These rollers carry the robot on the lower run of its two rubber-faced toothed tracks: four a side, 1,600 a year. Each turns between two plates 104 mm apart on a fixed axle, 13 mm thick in the middle. The axle has a shoulder 13 mm from each plate for a sealed 10 × 26 × 8 mm ball bearing.

The polyurethane belt is 100 mm wide and runs on the roller with its tooth tips. In its middle a guide 8 mm wide stands 2.5 mm beyond the tips and must keep the belt on line. The axle's centre is 28 mm above the plane of the tooth tips.

Level, a roller carries 60 N. On a panel's frame one roller a side may carry everything, 240 N. The belt does 30 m/min through water and grit, with no lubrication. Eight of them count in the robot's weight.

The axle height gives the diameter: 56 mm. I turn the roller from acetal bar, which doesn't corrode and runs dry against polyurethane. It weighs about 0.3 kg; the same shape in aluminium would be nearly twice that, some 2 kg more over eight.

A length of 94 mm leaves 5 mm to each plate and supports nearly the whole belt. The centre groove is 10 mm wide and 3 mm deep, so the guide has 1 mm at each side and 0.5 mm below, and the load stays on the teeth.

Each end has a bearing seat of 25.9 mm, a 0.1 mm press, since plastic gives more than metal. The seats are 8.3 mm deep. The bearings are pressed in flush and so stop short of the floor, where the axle's shoulders set their spacing. Between them a 20 mm bore clears the axle by 3.5 mm all round.

The model, in FreeCAD:

```python
"""Road roller."""

import FreeCAD as App
import Part
from FreeCAD import Vector

LEAD = 0.5  # lead-in chamfers
B6000 = (10, 26, 8, 15.1)
GROOVE_W = 10
ROLLER_D, ROLLER_W, ROLLER_GROOVE, ROLLER_BORE, ROLLER_GRIP = 56, 94, 50, 20, 0.1
ROLLER_FLOAT = 0.3
X, Z = Vector(1, 0, 0), Vector(0, 0, 1)


def outline(*corners):
    """A face through corners (x, z)."""
    points = [Vector(x, 0, z) for x, z in corners]
    return Part.Face(Part.makePolygon(points + points[:1]))


def stepped(steps, start=0, lead=LEAD):
    """The half section of a shaft, from its steps (diameter, length), chamfered at both ends."""
    points, z = [], start
    for d, length in steps:
        points += [(d / 2, z), (d / 2, z + length)]
        z += length
    first, last = points[0][0], points[-1][0]
    return outline((0, start), (first - lead, start), (first, start + lead), *points[1:-1], (last, z - lead), (last - lead, z), (0, z))


def bore(steps, lead=LEAD):
    """A stepped bore (diameter, depth from its mouth), down from z = 0. Each seat has a lead-in; the clearance behind the last has none."""
    points, top, seats = [], 0, steps[:-1] or steps
    for d, depth in steps:
        points += [(d / 2 + lead, -top), (d / 2, -top - lead)] if (d, depth) in seats else [(d / 2, -top)]
        points.append((d / 2, -depth))
        top = depth
    return outline((0, 0), *points, (0, -top)).revolve(Vector(0, 0, 0), Z, 360)


ROLLER_SEAT = [(B6000[1] - ROLLER_GRIP, B6000[2] + ROLLER_FLOAT), (ROLLER_BORE, ROLLER_W / 2)]

side = (ROLLER_W - GROOVE_W) / 2
section = stepped([(ROLLER_D, side), (ROLLER_GROOVE, GROOVE_W), (ROLLER_D, side)], lead=1)
roller = section.revolve(Vector(0, 0, 0), Z, 360)
hole = bore(ROLLER_SEAT)
roller = roller.cut(hole.rotated(Vector(0, 0, 0), X, 180))
roller = roller.cut(hole.translated(Vector(0, 0, ROLLER_W)))

result = roller.removeSplitter()
Part.show(result)
```
